The front panel of a litter box needs a dark strip that hides two touch keys and a presence radar until a key's lamp lights. The strip lies in an oblong opening, 280.3 x 34.3 mm, in a white surround whose face is curved to a radius of 334 about an upright axis. A ledge for adhesive runs 2.1 behind that face. It backs the whole strip, with holes 18 across for the keys' pads and 24 x 24 for the radar. From the opening's centre, the keys' foam pads, 12 across, press on the strip's back at x = ±50, and the radar, 20 x 20, looks out at x = 0. At the middle of the lower edge the ledge has a free window, 14.4 wide and 3.8 high. Fingers touch it daily and it is wiped with household cleaner. Its whole front and its edge are in view. 30,000 a year.

Touch, radar and lamplight must all pass, so metal is out and the strip has to be thin. I mould it in smoked polycarbonate, 2 thick, in a polished tool. Both faces follow the surround's curve, so the front lies flush and 0.1 remains for adhesive on the ledge. The outline is 280 x 34 with round ends, which leaves 0.15 all round.

The gate is the one real difficulty. On the front or the edge its mark would show on a glossy black part. I put it on a small tab behind the lower edge, 12 x 1.4 and 2.5 deep. The tab stands free in the ledge's window with 1.2 on each side, so a rough gate mark touches nothing and can't lift the lens off its adhesive.

The part in build123d (millimetres):

```python
"""Panel lens. Smoked, so that only the keys' lamps show through it.

The origin lies 4 behind the middle of its front; z points forward, y up.
"""

import math
from build123d import *

def tan(angle):
    return math.tan(math.radians(angle))


DRAFT = 1
RIB_DRAFT = 0.6
SHUT_OFF = 3
PLAN_ARCS = ((330, 25), (128, 80))  # radius and end angle of the front and corner arcs of the box's base, seen from above; the panel's face stands PANEL_PROUD outside the first
LENS = (280, 34)
PANEL_PROUD = 4
LENS_T = 2
LENS_TAB = (12, 1.4)
LENS_TAB_DEEP = 2.5


def peg(at, d, z0, z1, draft=RIB_DRAFT):
    """A round boss or cored hole, d across at z0, that narrows toward z1 (or widens, with a negative draft)."""
    plane, high = Plane((*at, z0), z_dir=(0, 0, z1 - z0)), abs(z1 - z0)
    return Solid.make_cone(d / 2, d / 2 - high * tan(draft), high, plane) if draft else Solid.make_cylinder(d / 2, high, plane)


def outline(size, corner=0):
    """A rectangle with rounded corners; a corner of half its height makes it oblong."""
    with BuildSketch() as shape:
        if not corner:
            Rectangle(*size)
        elif corner > size[1] / 2 - 0.01:
            SlotOverall(*size)
        else:
            RectangleRounded(*size, corner)
    return shape.wire()


def grown(size, by):
    return (size[0] + 2 * by, size[1] + 2 * by)


def slab(at, size, z0, z1, draft=RIB_DRAFT, corner=0, turn=0):
    """A rib, pad or pocket of that size at z0, that narrows toward z1 (or widens, with a negative draft)."""
    lean = abs(z1 - z0) * tan(draft)
    ends = ((z0, outline(size, corner)), (z1, outline(grown(size, -lean), corner and corner - lean)))
    return Solid.make_loft([Location((*at, z), (0, 0, turn)) * wire for z, wire in ends], ruled=True)


ALONG_Y = Plane((0, 0, 0), x_dir=(-1, 0, 0), z_dir=(0, 1, 0))  # for features that run along +y; its y is the piece's z


def behind_face(depth):
    """All that lies more than depth behind the panel's curved face."""
    radius = PLAN_ARCS[0][0]
    return Pos(0, 0, -radius) * (ALONG_Y * Rot(0, 0, -90) * peg((0, 0), 2 * (radius + PANEL_PROUD - depth), -80, 80, 0))


def oblong(size, z0, z1, draft):
    return slab((0, 0), size, z0, z1, draft, size[1] / 2)


def lens_tab(gap):
    """The tab behind the middle of the lens's lower edge, grown by gap."""
    back = PANEL_PROUD - LENS_T
    return slab((0, (LENS_TAB[1] - LENS[1]) / 2), grown(LENS_TAB, gap), back + 0.2, back - LENS_TAB_DEEP - gap, -SHUT_OFF if gap else DRAFT)


with BuildPart() as lens:
    add(oblong(LENS, -45, 10, 0) & behind_face(0))
    add(behind_face(LENS_T), mode=Mode.SUBTRACT)
    add(lens_tab(0))

result = lens.part
```
